- The fixed half of an adjustable fume outlet in the top of an oven lid.
- Lid: 0.91 mm sheet with a 74 hole; three M3 screws on an 81 circle round it.
- A flat shutter, 59 across and 0.6 thick, turns on this part about the hole's axis. It has six ports, each 26° wide between radii of 10 and 25, and must open and close fully in 30°.
- The shutter's finger tabs rise 6.5 above its underside and must not stand proud of this part.
- The pivot's shank is 4 across and is fixed here.
- Warm fumes with traces of adhesive; wiped clean.
- One per oven, 2,000 a year.

The tabs have to hide, so the shutter sits in a recess. A 7 mm deep dish takes the 6.5 tabs and keeps them 0.5 below its flange.

The flat of the floor is 60 across inside its bend, which gives the 59 shutter room to turn. The wall slopes out to a 70 mouth, and that taper lets a single shallow draw form it from 0.61 mm stainless 304. The mouth drops into the lid's 74 hole without touching.

The flange is 96 across, so it covers the hole and carries three 3.4 screw holes on the 81 circle. A low bead runs near its rim.

Six ports match the shutter's, 60° apart. Each 26° port has 34° of metal beside it, so a 30° turn moves from fully open to shut with 4° of overlap on each side. Their corners are rounded to 1.5. They are pierced after the draw, with a 4.2 hole for the pivot, and the part is polished.

CAD program (build123d, mm):

```python
"""Vent dish."""

from build123d import *

STAINLESS = 0.61
CLEAR_M3 = 3.4
VENT_D, VENT_MOUTH, VENT_FLOOR, VENT_DEPTH, VENT_CIRCLE = 96, 70, 62, 7, 81
PORTS, PORT_RADII, PORT_ANGLE = 6, (10, 25), 26
RIVET_HOLE = 4.2
VENT_SCREWS = PolarLocations(VENT_CIRCLE / 2, 3, start_angle=60).local_locations


def vent_ports(turn):
    """The ring of sector openings that dish and shutter share."""
    inner, outer = PORT_RADII
    with BuildSketch() as port:
        Circle(outer, arc_size=PORT_ANGLE, align=None)
        Circle(inner, mode=Mode.SUBTRACT)
        fillet(port.vertices(), 1.5)
    with BuildSketch() as ports, PolarLocations(0, PORTS, start_angle=turn - PORT_ANGLE / 2):
        add(port.sketch)
    return ports.sketch


def dish_section(run_out=0):
    """Floor, sloping wall, flange and beaded rim."""
    mid, rim = STAINLESS / 2, VENT_D / 2
    with BuildSketch() as section:
        with BuildLine():
            FilletPolyline((0, mid - VENT_DEPTH), (VENT_FLOOR / 2, mid - VENT_DEPTH), (VENT_MOUTH / 2, mid),
                           (rim - 4.5, mid), (rim - 2.7, mid + 1.1), (rim - 0.9, mid), (rim + run_out, mid), radius=1.6)
        trace(line_width=STAINLESS)
    return section.sketch


with BuildPart() as dish:
    with BuildSketch(Plane.XZ):
        add(dish_section())
    revolve()
    with BuildSketch():
        add(vent_ports(0))
    extrude(amount=-VENT_DEPTH, mode=Mode.SUBTRACT)
    Hole(RIVET_HOLE / 2)
    with Locations(VENT_SCREWS):
        Hole(CLEAR_M3 / 2)

result = dish.part
```
